Two hundred a year of these carry a robot's wrist: a straight hollow member under up to 230 N m of bending and 46 N m of twist (140 N m for an instant if the tool jams), with cables inside.

Measure from its lower end face, z = 0. The upper end bears on a Ø75 rim at z = 184.5. A spigot Ø61.96 and 22 mm long enters each end. Each has eight radial M4 threads, the first at 22.5°, at z = 11 and z = 179, and a 4 mm key pin at 0°, 6.5 mm from the end, standing 3 mm out.

The lower end is also bonded into a Ø69 socket with a slanted mouth, between z = 36 and z = 76; no screw head may stand out there. At the top, a rubber band 11 wide and Ø75 outside, moulded for a Ø72 seat, covers the screws. Coolant mist reaches the outside.

The socket and the rim set two different diameters, Ø69 below and Ø75 above, so I turn the part from thick 6061 tube instead of using a plain one.

Most of it is Ø68.8 outside with a Ø60 bore. At 230 N m the stress there is 230,000 / 13,500 = 17 MPa; it is higher at the drilled ends, which the socket and spigots back up. The 0.2 mm under the socket's diameter is room for epoxy. Near the top the outside flares to Ø75, to match the rim, then drops to Ø72 for the band.

Each end is bored to Ø62 for 24 mm, two more than the spigot needs. This leaves a 3.4 mm wall at the bottom, and an M4 countersunk head takes 2.5 mm of that. The head is flat and up to 8.96 mm wide, so its sides lie less deep than its middle. With the middle only 0.1 mm under the surface, they would reach √(34.3² + 4.48²) = 34.59 mm from the axis: 0.19 mm proud of the tube, and 0.09 mm too far for the socket to slide over. So I sink the eight lower heads 0.3 mm, in countersinks of Ø9.56; their sides then reach √(34.1² + 4.48²) = 34.39 mm, just under the surface. Milled slots, 4.02 mm wide, fit over the key pins and keep both ends in line. Paint protects it.

The model, in build123d:

```python
"""Forearm tube."""

from dataclasses import dataclass
from functools import cache
from math import radians, tan
from build123d import *

FOREARM = 394
WRIST_PORT = 51.5  # from the wrist's axis to the face of its side port
LEAD_IN, EDGE = 0.5, 0.3
CLEAR = {2: 2.4, 2.5: 2.9, 3: 3.4, 4: 4.5, 5: 5.5, 6: 6.6, 8: 9, 10: 11}  # ISO 273
COUNTERSUNK_HEAD = 2.24  # x the thread, ISO 10642
SUNK = 0.1  # the middle of a countersunk head lies so far under a round face; its sides lie less deep or stand out
DRILL_POINT = 140
FORE_KEY = (4, 8, 3, 6.5)
KEY_PLAY = 0.02
FORE_BAND_SEAT = 72
SOCKET_FLOOR = 150
FORE_TUBE, FORE_BORE, FORE_END, FORE_FLARE, FORE_BAND = 69, 60, 75, 8, 11
COUPLING_RIM = 4
COUPLING_SPIGOT = 22
FORE_SCREWS = 8
FORE_SCREW = (4, 10)
FORE_BOND = 0.2
SOCKET_SUNK = 0.3  # the middle of a lower head lies so far under, so that its sides pass into the socket too
FORE_LENGTH = FOREARM - WRIST_PORT - 2 * COUPLING_RIM - SOCKET_FLOOR
FORE_TURNED = FORE_TUBE - FORE_BOND


def section(*corners):
    """Half the section of a turned piece, through corners (r, z). A third number chamfers the corner, or rounds it if negative."""
    with BuildSketch(Plane.XZ) as half:
        Polygon(*[c[:2] for c in corners], align=None)
        for r, z, size in [c for c in corners if len(c) > 2]:
            corner = half.vertices().sort_by_distance((r, z, 0))[0]
            chamfer(corner, size) if size > 0 else fillet(corner, -size)
    return half.sketch


def round_about(d, count, z, start=0):
    """Places round a cylinder, looking outward."""
    return [Rot(0, 0, start + 360 * k / count) * Pos(d / 2, 0, z) * Rot(0, 90, 0) for k in range(count)]


@dataclass
class Holes:
    """A pattern of like holes. Each place is a mouth, with z pointing out of the metal."""
    places: list
    d: float
    depth: float
    through: bool = False
    thread: float = 0
    thread_depth: float = 0
    pitch: float = 0
    counterbore: float = 0
    sink: float = 0
    countersink: float = 0
    reamed: bool = False


def countersunk(m, places, through, sunk=0):
    return Holes(places, CLEAR[m], through, True, countersink=COUNTERSUNK_HEAD * m + 2 * sunk)


def drill(patterns):
    """Cuts hole patterns into the part that is being built."""
    tools = []
    for h in patterns:
        r = h.d / 2
        wall = [(h.thread / 2 or r, 0)]
        if h.counterbore:
            wall = [(h.counterbore / 2, 0), (h.counterbore / 2, -h.sink), (h.thread / 2 or r, -h.sink)]
        if h.countersink:
            wall = [(h.countersink / 2, 0), (h.thread / 2 or r, (h.thread / 2 or r) - h.countersink / 2)]
        if h.thread and h.thread_depth < h.depth:
            wall += [(h.thread / 2, -h.thread_depth), (r, -h.thread_depth)]
        point = 0 if h.through else r / tan(radians(DRILL_POINT / 2))
        wall[0] = (wall[0][0] + 0.2 * bool(h.countersink), 0.2)
        tool = Solid.revolve(section((0, 0.2), *wall, (wall[-1][0], -h.depth), (0, -h.depth - point)).face(), 360, Axis.Z)
        tools += [at * tool for at in h.places]
    add(tools, clean=False, mode=Mode.SUBTRACT)


def slot_depth(key):
    return key[3] + key[0] / 2 + 1


def key_slot(key, d, end):
    """Cuts the slot for a key pin through the wall of a neck or tube with bore d. end: z = 0 on its end face, looking out of it."""
    add(end * Solid.make_box(10, key[0] + KEY_PLAY, slot_depth(key), Plane(origin=(d / 2 - 1, -(key[0] + KEY_PLAY) / 2, -slot_depth(key)))), mode=Mode.SUBTRACT)


def downward(z):
    """A frame at height z that looks down."""
    return Pos(0, 0, z) * Rot(180, 0, 0)


def forearm_tube_section():
    outside, end, bore, band = FORE_TURNED / 2, FORE_END / 2, FORE_BORE / 2, FORE_LENGTH - FORE_BAND
    seat = COUPLING_SPIGOT + 2
    return section((bore, seat, EDGE), (bore + 1, seat), (bore + 1, 0, LEAD_IN), (outside, 0, LEAD_IN), (outside, band - FORE_FLARE, -12), (end, band - 1), (end, band, EDGE), (FORE_BAND_SEAT / 2, band),
                   (FORE_BAND_SEAT / 2, FORE_LENGTH, EDGE), (bore + 1, FORE_LENGTH, LEAD_IN), (bore + 1, FORE_LENGTH - seat), (bore, FORE_LENGTH - seat, EDGE))


def fore_places(d, z):
    return round_about(d, FORE_SCREWS, z, 180 / FORE_SCREWS)


def forearm_tube_holes():
    return [countersunk(FORE_SCREW[0], fore_places(FORE_BAND_SEAT, FORE_LENGTH - FORE_BAND / 2), 5.5, SUNK),
            countersunk(FORE_SCREW[0], fore_places(FORE_TURNED, COUPLING_SPIGOT / 2), 4, SOCKET_SUNK)]


@cache
def make_forearm_tube():
    with BuildPart() as tube:
        revolve(forearm_tube_section(), Axis.Z)
        for end in (downward(0), Pos(0, 0, FORE_LENGTH)):
            key_slot(FORE_KEY, FORE_BORE + 2, end)
        drill(forearm_tube_holes())
    return tube.part


result = make_forearm_tube()
```
